This is the middle shaft of a door operator. It carries a slip clutch at one end and a hand wheel at the other. Positions count from the middle between the bearings, plus toward the hand wheel.

- Two bushes, bore 19.05 mm; their outer faces, at ±73.5, take the end thrust.
- A pinion, bore 19.05 mm, held by a 6 mm cross pin at +12.4.
- A clutch plate's hub, held by a 6 mm cross pin at −86.5.
- A 3/4-16 UNF castle nut, 20.6 mm high, presses the clutch spring with 1,075 N. Its face is normally at −181 and must be adjustable from −193 to −176, locked by a 4 mm cotter.
- The hand wheel slides and idles on the shaft. A 6 mm cross pin at +168.5 drives the shaft when the wheel is pushed against it.
- Torque up to 18 N m.
- Yearly need: 3,000.

Bushes, pinion and thread all call for 3/4 inch, so one plain diameter serves throughout: drawn C45 bar, ground to 19.0 mm for 0.05 mm of play in the bushes. Parts slide on from either end, and there are no shoulders to turn.

Grooves 15 mm across, starting at ±74, take standard E-rings outside the bushes, with a gap of 0.5 mm at each. Cross pins carry the torque: 18 N m across 19 mm is 950 N at each side of a 6 mm pin.

The thread is 45 mm long, from −215 to −170, which covers the nut's whole range. Four cotter holes, 5 mm apart and alternately at right angles, give the nut locking places along that range.

At the other end the shaft runs to +176, which leaves 4.5 mm of steel beyond the cross pin's hole. The ends are turned and one is threaded, then the holes are drilled and the bar is ground.

The part in FreeCAD (millimetres):

```python
"""Clutch shaft."""

import FreeCAD as App
import Part
from FreeCAD import Vector

INCH = 25.4
RUN = 0.05
END_PLAY = 0.5
SIDE_X = 70.5
OUTPUT_BORE = INCH
CLUTCH_BORE = 19.05
CLUTCH_ENDS = (-215, 176)
OUTPUT_BEARING = (OUTPUT_BORE, 34.93, 41, 3, 19)
CLUTCH_RING = (15, 29, 1.5, 1.55)
RING_X = SIDE_X + OUTPUT_BEARING[3] + END_PLAY
TOOTH_48 = 2.8
REDUCTION_X = 3
PINION_HUB = (28, 16)
CLUTCH_HUB = (32, 18)
PINION_PIN = (6, 28)
CLUTCH_PIN = (6, 32)
CROSS_PIN = (6, 40)
PINION_PIN_X = REDUCTION_X + (TOOTH_48 + PINION_HUB[1]) / 2
PLATE_X = -95.5
PLATE_T = 4.5
DISC_T = 3
PULLEY_X = PLATE_X - PLATE_T - DISC_T
PULLEY_HUB = (30, 20)
CLUTCH_SPRING = dict(wire=5.5, outer=33, active_coils=5, free_length=64, fitted_length=52)  # 1075 N: it slips at 18 N m, the motor gives 14, and 1 mm of wear takes 8 %
CLUTCH_WASHER = (21, 37, 3)
COTTER_D = 4
CLUTCH_SPRING_X = PULLEY_X - PULLEY_HUB[1] - CLUTCH_WASHER[2]
NUT_X = CLUTCH_SPRING_X - CLUTCH_SPRING["fitted_length"] - CLUTCH_WASHER[2]
COTTER_X, CLUTCH_PIN_X = NUT_X - 18.6, PLATE_X + CLUTCH_HUB[1] / 2
COTTER_HOLES = [(COTTER_X + 5 * k, 90 * (k % 2)) for k in range(-2, 2)]
WHEEL_X = 131
DISH_Z = 7
WHEEL_HUB = (43, 14)
SPRING_POCKET = 10
HOIST_SPRING = dict(wire=1.8, outer=23.5, active_coils=3, free_length=37, fitted_length=21.5)  # it returns wheel and lever under the chains of the tallest door
HOIST_WASHER = (19.3, 26, 2)
HOIST_SPRING_X = WHEEL_X + DISH_Z + WHEEL_HUB[1] - SPRING_POCKET
CROSS_PIN_X = HOIST_SPRING_X + HOIST_SPRING["fitted_length"] + HOIST_WASHER[2] + CROSS_PIN[0] / 2


def ring_groove(z, shaft_d, ring):
    """The groove for a ring that lies from z away from the shaft's middle."""
    width = ring[3]
    base = Vector(0, 0, z if z > 0 else z - width)
    outer = Part.makeCylinder(shaft_d / 2 + 1, width, base)
    return outer.cut(Part.makeCylinder(ring[0] / 2, width, base))


CLUTCH_SHAFT_PINS = [(CROSS_PIN_X, CROSS_PIN[0], 0), (PINION_PIN_X, PINION_PIN[0], 0), (CLUTCH_PIN_X, CLUTCH_PIN[0], 0), *[(z, COTTER_D, angle) for z, angle in COTTER_HOLES]]

d = CLUTCH_BORE - RUN
shaft = Part.makeCylinder(d / 2, CLUTCH_ENDS[1] - CLUTCH_ENDS[0], Vector(0, 0, CLUTCH_ENDS[0]))
shaft = shaft.makeChamfer(1.2, [e for e in shaft.Edges if e.BoundBox.ZMax < CLUTCH_ENDS[0] + 0.1])
shaft = shaft.makeChamfer(0.5, [e for e in shaft.Edges if e.BoundBox.ZMin > CLUTCH_ENDS[1] - 0.1])
for end in (-1, 1):
    shaft = shaft.cut(ring_groove(end * RING_X, d, CLUTCH_RING))
for z, pin, angle in CLUTCH_SHAFT_PINS:
    hole = Part.makeCylinder(pin / 2, 2 * d, Vector(-d, 0, z), Vector(1, 0, 0))
    hole.rotate(Vector(0, 0, 0), Vector(0, 0, 1), angle)
    shaft = shaft.cut(hole)

result = shaft
Part.show(result)
```
